The rod reaches from a small air piston through the whole gripper to push a part home. Distances run back from its tip, fully retracted; stroke 5 forward; sizes in mm.
- User's pad: M3 thread, 6 deep, with a way to hold the rod while tightening.
- Gripper tube: 6 mm bore from 5.5 to 68.1, moving up to 5.3 forward; the rod should bear only near its front.
- Rod holder: 6 mm bore from 70.5 to 79.5, U-cup from 73.5 to 75.9.
- TPU bumper: 5.7 bore, 1.5 thick, pressed on the rod from 84.5 to 86; it ends the stroke against the rod holder.
- Piston against a shoulder at 86: counterbore 4.7, 3 deep, then 6 of M4 thread; O-ring 3 x 1 at the counterbore's floor.
- Push 54 N; 1,000 a year.
- Coolant splash, 60 strokes a minute.

Coolant at one end and a seal at the other call for a hard, rust-free surface. I take 303 bright bar, turn both ends, grind the shank to 5.92 mm and add 0.01 mm of hard chrome, which gives 0.06 mm of play in the 6 mm bores.

A long rod bearing along a long tube would bind on any bend. From 17 to 73 mm it is therefore ground down to 5.4 mm. The front land keeps at least 6.5 mm in the tube at full stroke, and the rear land starts 0.5 mm ahead of the seal, so the lips always run on full diameter. Short ramps join the two sizes.

The tip is 5.6 mm across with flats 5 mm apart for a spanner. At the rear a 4.64 mm pilot centres the piston, a 3.1 mm neck carries the O-ring, and an M4 stud ends half a millimetre short of the thread's end.

The part in CadQuery (millimetres):

```python
"""Push rod. Origin: the tip."""

import math
import cadquery as cq

PUSHER_STROKE = 5
RUN = 0.06  # play of a sliding fit, taken off the shaft
CHROME = 0.01
LEAD = 0.5  # lead-in chamfer
EDGE = 0.2  # broken edge
PITCH = {2: 0.4, 2.5: 0.45, 3: 0.5, 4: 0.7, 5: 0.8, 10: 1}  # M10 is the fine thread
SQUEEZE = 0.2  # of the O-rings, which all stand still
TAP_RUNOUT = 3  # pitches of core hole under a blind thread
GUIDE_L = 15
BODY_L = 39
PASSAGE = 6
HOLDER_Z = 2
HOLDER_L = 9
SMALL_PISTON_L = 9.5
ROD_OUT, TIP_D, TIP_L, TIP_AF, FLAT_L, TIP_THREAD = 14.5, 5.6, 5, 5, 3.5, 3
TIP_THREAD_DEPTH = 6
WAIST_D, WAIST_FROM, WAIST_TO, WAIST_RAMP = 5.4, 17, 73, 0.7  # from the tip; the rod bears in the tube's nose only
ROD_THREAD, ROD_END_L, NECK_D, NECK_L, ROD_GASKET = 4, 8.5, 3.1, 1.5, (3, 1)
ROD_PILOT_L = 1.5  # centres the piston on the rod
BUMPER_T = 1.5
REAR_Z = GUIDE_L + BODY_L
PUSHER_FRONT = HOLDER_Z + HOLDER_L  # in the housing
PUSHER_FLOOR = PUSHER_FRONT + PUSHER_STROKE + BUMPER_T + SMALL_PISTON_L  # in the housing
SMALL_PISTON_Z = REAR_Z + PUSHER_FLOOR - SMALL_PISTON_L
ROD_L = ROD_OUT + SMALL_PISTON_Z  # tip to shoulder
ROD_D = PASSAGE - RUN - 2 * CHROME  # as ground


def core_depth(d, depth):
    """How deep the core hole of a blind thread goes at its full diameter."""
    return depth + TAP_RUNOUT * PITCH[d]


def point(d):
    """Length of a 140 degree drill point."""
    return d / 2 * math.tan(math.radians(20))


def turned(*outline):
    """A turned piece from the corners of its half section, as (diameter, z)."""
    return (
        cq.Workplane("XZ")
        .polyline([(d / 2, z) for d, z in outline])
        .close()
        .revolve(360, (0, 0), (0, 1))
    )


def tapped(d, depth):
    """A blind thread, down from the origin, on its core hole, with a 90 degree countersink."""
    core, core_l = d - PITCH[d], core_depth(d, depth)
    return turned(
        (0, 0), (d + 2 * EDGE, 0), (d, -EDGE), (d, -depth),
        (core, -depth), (core, -core_l), (0, -core_l - point(core)))


NECK_SEAT, NECK_SEAT_L = NECK_D + 2 * ROD_GASKET[1] * (1 - SQUEEZE), ROD_PILOT_L + NECK_L
ROD_SHANK = [(ROD_D, -TIP_L - LEAD), (ROD_D, -WAIST_FROM), (WAIST_D, -WAIST_FROM - WAIST_RAMP), (WAIST_D, WAIST_RAMP - WAIST_TO), (ROD_D, -WAIST_TO), (ROD_D, -ROD_L)]

pilot, neck, stud, end = NECK_SEAT - RUN, ROD_L + ROD_PILOT_L, ROD_L + NECK_SEAT_L, ROD_L + ROD_END_L
rod = turned(
    (0, 0), (TIP_D - 2 * EDGE, 0), (TIP_D, -EDGE), (TIP_D, -TIP_L), *ROD_SHANK, (pilot, -ROD_L), (pilot, -neck),
    (NECK_D, -neck), (NECK_D, -stud), (ROD_THREAD, -stud), (ROD_THREAD, LEAD - end), (ROD_THREAD - 2 * LEAD, -end), (0, -end))

# spanner flats
flats = (
    cq.Workplane("XY")
    .rarray(1, TIP_AF + TIP_D, 1, 2)
    .rect(TIP_D, TIP_D)
    .extrude(-FLAT_L)
)

result = rod.cut(flats).cut(tapped(TIP_THREAD, TIP_THREAD_DEPTH))
```
